This panel closes the right side of a countertop baking machine and carries its two temperature controllers, where the operator can read them. y runs back from the front apron's face, z up from the bench.

- Cabinet to cover: apron upright from z 25 to 100, then leaning back 15° to the deck at z 330; rear face at y 471.2.
- M4 fixing threads behind the panel at (y, z): (25.8, 161.4), (46.7, 239.7), (70, 55), (250, 55), (430, 55), (290, 320), (430, 320), (461, 200).
- Two 48 × 48 mm panel instruments to IEC 61554, centred at (150, 130) and (215, 130); their clamps suit a 2 mm panel.
- An M4 earth bolt at (255, 200), with bare metal contact.
- Load: knocks and key presses only.
- Wiped daily; flour, oil and steam.
- 300 a year.

Nothing here needs a fold, so the panel is one flat laser-cut piece of 2 mm DC01 steel, the thickness the instrument clamps want. Mild steel needs a coat in a steamy kitchen: black powder, with the earth bolt's seat masked because powder insulates.

The outline follows the cabinet and stands proud of it: 2 mm ahead of the front, 10 mm above the deck and just past the rear face. The edges of the folded sheets are hidden behind it, and small differences between them do not show. Its lower edge is at z 24, clear of the bench. The corners are rounded 3 mm for hands and for the powder.

The instrument openings are 45.3 mm square, which leaves 19.7 mm of metal between them. All eight fixing holes and the earth hole are 4.5 mm for M4, so the panel can shift a little to meet threads in several different sheets.

CAD program (CadQuery, mm):

```python
"""Right side panel, drawn flat: X is the brief's y, Y its z; the inner face is at Z = 0, the outer at Z = 2."""

import math

import cadquery as cq

SIDE_T = 2
DEPTH = 470
FOOT_H = 25
CREASE_Z = 100
DECK_Z = 330
LEAN = 15
SIDE_RISE, SIDE_LEAD = 10, 2  # the side panels stand proud of deck and front
LAP = 20
CLEAR = {3: 3.4, 4: 4.5, 5: 5.5, 6: 6.6, 8: 9}  # clearance holes


def on_slope(s, depth):
    """The (y, z) spot at s up the sloping front and depth behind it."""
    lean = math.radians(LEAN)
    return (
        s * math.sin(lean) + depth * math.cos(lean),
        CREASE_Z + s * math.cos(lean) - depth * math.sin(lean),
    )


CONTROLLER_SPOTS, SIDE_EARTH = [(150, 130), (215, 130)], (255, 200)  # in the right side panel
SLOPE_SIDE_SCREWS = [on_slope(s, 9) for s in (66, 147)]
PAN_SIDE_SCREWS = [(y, 55) for y in (70, 250, 430)]
TOWER_SIDE_SCREWS = [(y, DECK_Z - LAP / 2) for y in (290, 430)]
REAR_SIDE_SCREWS = [(DEPTH - 9, 200)]
SIDE_SCREWS = SLOPE_SIDE_SCREWS + PAN_SIDE_SCREWS + TOWER_SIDE_SCREWS + REAR_SIDE_SCREWS


def make_side_panel():
    top, low = DECK_Z + SIDE_RISE, FOOT_H - 1
    return (
        cq.Workplane("XY")
        .polyline([
            (-SIDE_LEAD, low),
            (DEPTH + 2, low),
            (DEPTH + 2, top),
            ((top - CREASE_Z) * math.tan(math.radians(LEAN)) - SIDE_LEAD, top),
            (-SIDE_LEAD, CREASE_Z),
        ])
        .close()
        .extrude(SIDE_T)
        .edges("|Z")
        .fillet(3)
        .pushPoints(SIDE_SCREWS)
        .circle(CLEAR[4] / 2)
        .cutBlind(SIDE_T)
    )


panel = (
    make_side_panel()
    .pushPoints(CONTROLLER_SPOTS)
    .rect(45.3, 45.3)  # IEC 61554 cut-out for 48 x 48 instruments
    .cutBlind(SIDE_T)
    .pushPoints([SIDE_EARTH])
    .circle(CLEAR[4] / 2)
    .cutBlind(SIDE_T)
)

result = panel
```
